Design the roof over four upright drive carriers, centred at x = ±17.5 and ±52.5 from the middle of the cage's mouth. Their 20 mm runners slide under it at z = 109.5. Each carrier's lever, 11 mm wide, hooks in at y = 4 to 9 and pulls with 100 N, and the runner must stop at y = 148, while the drive passes on below, its top at z = 106.1. The plate slides in from the front between walls at x = ±72, under strips at z = 114.5 that reach in from the walls to x = ±63.5, and is riveted to the walls at y = 16, 76 and 143, z = 105.1. Uprights meet it at z = 107 (x = 0 and ±35, y = 10) and z = 109 (x = 0, y = 134). A circuit board, front at y = 160 and top edge at z = 114, is pushed forward by cable plugs with up to 55 N. The dies draw only round collars. Yearly need: 20,000.

The lever and the stop decide the sheet: 1 mm galvanised steel, pierced and folded in a progressive die. A 12 x 6 mm slot seats the lever and leaves a strip 2.5 mm wide ahead of it. 100 N at its middle gives 150 N·mm / 1.04 mm³ = 144 MPa, under a yield of about 220. The stop tab, 12.5 mm wide and 3 deep, sees 168 MPa with the load at its tip.

Pairs of round collars, and lips beside the walls, hang 2.5 mm down and guide the runners in 20.4 mm lanes. Six ears, 10 mm wide, fold down against the walls for the rivets. A bridge 2.5 mm deep meets each front upright, and a 0.5 mm seat the rear one. Tabs behind them stop the uprights turning.

At the rear edge, two T-shaped tabs reach back to y = 160 and up to 115.5, so the board's upper edge bears on them when a cable is plugged.

The model, in FreeCAD:

```python
"""Top plate."""

import FreeCAD as App
import Part
from FreeCAD import Vector

T, R = 1, 1  # thickness, inside radius
MID, BEND, RELIEF = T / 2, R + T, 1.5
X, Y, Z = Vector(1, 0, 0), Vector(0, 1, 0), Vector(0, 0, 1)
DOWN = Vector(0, 0, -1)
SIDES = (-1, 1)
PITCH = 35
BAYS = [PITCH * (i - 1.5) for i in range(4)]
LINES = [-PITCH, 0, PITCH]
HALF, HEIGHT = 72, 115.5  # to a wall, over the top strips
DEPTH = 160  # to the board
ROOF = 109.5  # underside of the top plate
LANE = 20.4  # between the upright guides of a carrier's runner, centred on its bay
GUIDE_YS = (46, 103)
OVAL_L, OVAL_W, GUIDE_H = 36, PITCH - LANE, 2.5
COLLARS = [(x, y + end * (OVAL_L - OVAL_W) / 2) for x in LINES for y in GUIDE_YS for end in SIDES]
LIP_X = BAYS[-1] + LANE / 2
LIP_L = 31
LIP_R = 1.5
LIP_WINDOW_X = 65
LIP_WINDOW_W = 7.6
LIP_WINDOW_L = 39
BRIDGE_Y = 10
BRIDGE_L = 16.6
BRIDGE_W = 13.6
HEAD_BRIDGE_H = 2.5
POST_Y = 134  # rivets of the rear post
FEET = [(x, BRIDGE_Y) for x in LINES] + [(0, POST_Y)]
KEY_Y, KEY_W, KEY_H = 9.2, 4.5, 6.5  # a tab behind each rivet keys the legs and the forked foot of a divider or the post
TOP_X, TOP_D, BACK_X, BACK_H = 71.8, 157, 63.2, 5.5
EAR_YS, EAR_W, EAR_Z, EAR_RIVET_Z = (16, 76, 143), 10, 100.3, 105.1
VENT_Y, VENT_L, VENT_W, VENT_R = 112, 22, 10, 3
LATCH_Y, LATCH_L, LATCH_W = 6.5, 6, 12  # seats for the carriers' levers, ahead of the drives
STOP_Y, STOP_W, STOP_H = 148, 12.5, 3  # a carrier's upper runner meets this tab before its plug bottoms
HOOD_X, HOOD_Y, HOOD_L, HOOD_W, HOOD_H = 66.4, 5, 9, 6, 2.5
SEAT_D, SEAT_H = 5.5, 0.5
CLIP_Y, CLIP_W, CLIP_D, CLIP_TAB, CLIP_SLOT = 151.5, 20, 3.3, 10.6, 1.7
RIVET_HOLE = 2.6


def edges_along(shape, axis):
    """Straight edges parallel to an axis."""
    return [e for e in shape.Edges if isinstance(e.Curve, Part.Line) and abs(e.Curve.Direction.dot(axis)) > 0.999]


def round_tip(shape, axis, way, r):
    """Rounds the edges along an axis at the upper (1) or lower (-1) end."""
    edges = edges_along(shape, axis)
    end = max(way * e.CenterOfMass.z for e in edges)
    return shape.makeFillet(r, [e for e in edges if way * e.CenterOfMass.z > end - 0.001])


def slab(l, w, h, r, centre):
    """A box about its centre, with rounded upright edges."""
    box = Part.makeBox(l, w, h, centre - Vector(l / 2, w / 2, h / 2))
    return box.makeFillet(r, edges_along(box, Z))


def prism(points, along):
    return Part.Face(Part.makePolygon(points + points[:1])).extrude(along)


def folded(points, along):
    """Sheet whose middle follows the points, with a bend at each corner."""
    ways = [(b - a).normalize() for a, b in zip(points, points[1:])]
    normals = [along.cross(way).normalize() for way in ways]
    # All bends are square, so the normals of both legs add up to the corner's offset
    offsets = [normals[0]] + [a + b for a, b in zip(normals, normals[1:])] + [normals[-1]]
    left = [p + offset * MID for p, offset in zip(points, offsets)]
    right = [p - offset * MID for p, offset in zip(points, offsets)]
    sheet = prism(left + right[::-1], along)
    for before, corner, after in zip(points, points[1:], points[2:]):
        inward = (before - corner).normalize() + (after - corner).normalize()
        for out in (MID, -MID):
            spot = corner - inward * out + along * 0.5
            edge = min(sheet.Edges, key=lambda e: e.CenterOfMass.distanceToPoint(spot))
            sheet = sheet.makeFillet(R + MID + out, [edge])
    return sheet


def notch(body, xs, ys, zs):
    """Takes out what lies between two values of x, y and z."""
    spans = (xs, ys, zs)
    size = [abs(b - a) for a, b in spans]
    return body.cut(Part.makeBox(*size, Vector(*[min(span) for span in spans])))


def pierce(body, d, points, axis=Z):
    return body.cut([Part.makeCylinder(d / 2, 3 * T, p - axis * (1.5 * T), axis) for p in points])


def form(body, shape, points):
    """Raises a shape out of the sheet's face at each point, and hollows it from behind."""
    body = body.fuse([shape.translated(p) for p in points])
    return body.cut([shape.translated(p - DOWN * T) for p in points])


def emboss(d, h):
    """A round flat top on walls at 45 degrees."""
    return Part.makeCone(d / 2 + h, d / 2, h, Vector(0, 0, 0), DOWN)


def bridge(l, w, h):
    outline = [(-l / 2, 0), (l / 2, 0), (l / 2 - h, -h), (h - l / 2, -h)]
    return prism([Vector(x, -w / 2, z) for x, z in outline], Y * w)


def hood():
    outline = [(-HOOD_W / 2, 0), (HOOD_W / 2, 0), (-HOOD_W / 2, -HOOD_H)]
    wedge = prism([Vector(-HOOD_L / 2, y, z) for y, z in outline], X * HOOD_L)
    return bridge(HOOD_L, HOOD_W, HOOD_H).common(wedge)


def collar(body, d, h, points, rise):
    body = body.fuse([Part.makeCylinder((d + T) / 2, h, p, rise) for p in points])
    return body.cut([Part.makeCylinder(d / 2, 2 * (h + T), p - rise * (h + T), rise) for p in points])


def tabs(body, w, h, points, way):
    """Tabs that face the mouth, standing up (1) or hanging (-1) at each point, cut from the sheet behind it."""
    path = [(-BEND, -way * MID), (MID, -way * MID), (MID, way * h)]
    tab = folded([Vector(-w / 2, y, z) for y, z in path], X * w)
    tab = round_tip(tab, Y, way, MID)
    for x, y, z in points:
        body = notch(body, (x - w / 2 - 1.2 * T, x + w / 2 + 1.2 * T), (y - R - MID, y + h + 1.3 * T), (z, z - way * T))
        body = body.fuse(tab.translated(Vector(x, y, z)))
    return body


def guides(body, z, way, lip_h):
    """Collars on the divider lines and lips beside the walls, standing up (1) or hanging (-1) from a face."""
    body = collar(body, OVAL_W - T, GUIDE_H, [Vector(x, y, z) for x, y in COLLARS], Z * way)
    windows = [
        slab(LIP_WINDOW_W, LIP_WINDOW_L, 2 * T, MID, Vector(side * LIP_WINDOW_X, y, z))
        for side in SIDES
        for y in GUIDE_YS
    ]
    body = body.cut(windows)
    middle = z - way * MID
    path = [(LIP_X - BEND, middle), (LIP_X + MID, middle), (LIP_X + MID, z + way * lip_h)]
    for side in SIDES:
        lip = folded([Vector(side * px, -LIP_L / 2, pz) for px, pz in path], Y * LIP_L)
        lip = round_tip(lip, X, way, min(LIP_R, lip_h - R - MID))
        body = body.fuse([lip.translated(Vector(0, y, 0)) for y in GUIDE_YS])
    return body


middle, back = ROOF + MID, TOP_D - MID
plate = slab(2 * TOP_X, TOP_D - BEND - T, T, MID, Vector(0, (T + TOP_D - BEND) / 2, middle))
path = [(TOP_D - BEND - T, middle), (back, middle), (back, ROOF + BACK_H)]
plate = plate.fuse(folded([Vector(-BACK_X, y, z) for y, z in path], X * (2 * BACK_X)))
for side in SIDES:
    x, top, root = side * PITCH, HEIGHT - MID, TOP_D - BEND - MID
    plate = notch(
        plate, (x - CLIP_TAB / 2 - CLIP_SLOT, x + CLIP_TAB / 2 + CLIP_SLOT), (root, TOP_D), (ROOF, HEIGHT)
    )
    path = [(root, middle), (DEPTH - MID, middle), (DEPTH - MID, top), (root, top)]
    plate = plate.fuse(folded([Vector(x - CLIP_TAB / 2, y, z) for y, z in path], X * CLIP_TAB))
    plate = plate.fuse(slab(CLIP_W, CLIP_D, T, MID, Vector(x, CLIP_Y + CLIP_D / 2, top)))
    # Ears, riveted to the wall
    root, ear = side * (HALF - BEND - MID), side * (HALF - MID)
    path = [(root, middle), (ear, middle), (ear, EAR_Z)]
    for y in EAR_YS:
        plate = notch(
            plate, (root, side * HALF), (y - EAR_W / 2 - RELIEF, y + EAR_W / 2 + RELIEF), (ROOF, ROOF + T)
        )
        flap = folded([Vector(px, y - EAR_W / 2, pz) for px, pz in path], Y * EAR_W)
        plate = plate.fuse(round_tip(flap, X, -1, BEND))
    plate = pierce(plate, RIVET_HOLE, [Vector(ear, y, EAR_RIVET_Z) for y in EAR_YS], X)
plate = guides(plate, ROOF, -1, GUIDE_H)
plate = form(plate, hood(), [Vector(side * HOOD_X, HOOD_Y, ROOF) for side in SIDES])
plate = form(plate, bridge(BRIDGE_L, BRIDGE_W, HEAD_BRIDGE_H), [Vector(x, BRIDGE_Y, ROOF) for x in LINES])
plate = form(plate, emboss(SEAT_D, SEAT_H), [Vector(0, POST_Y, ROOF)])
plate = pierce(
    plate,
    RIVET_HOLE,
    [Vector(x, BRIDGE_Y, ROOF - HEAD_BRIDGE_H) for x in LINES] + [Vector(0, POST_Y, ROOF - SEAT_H)],
)
plate = tabs(plate, KEY_W, KEY_H, [(x, y + KEY_Y, ROOF) for x, y in FEET], -1)
plate = tabs(plate, STOP_W, STOP_H, [(x, STOP_Y, ROOF) for x in BAYS], -1)
vents = [slab(VENT_W, VENT_L, T, VENT_R, Vector(x, VENT_Y, middle)) for x in BAYS]
latches = [slab(LATCH_W, LATCH_L, T, R, Vector(x, LATCH_Y, middle)) for x in BAYS]
plate = plate.cut(vents + latches)

result = plate.removeSplitter()
Part.show(result)
```
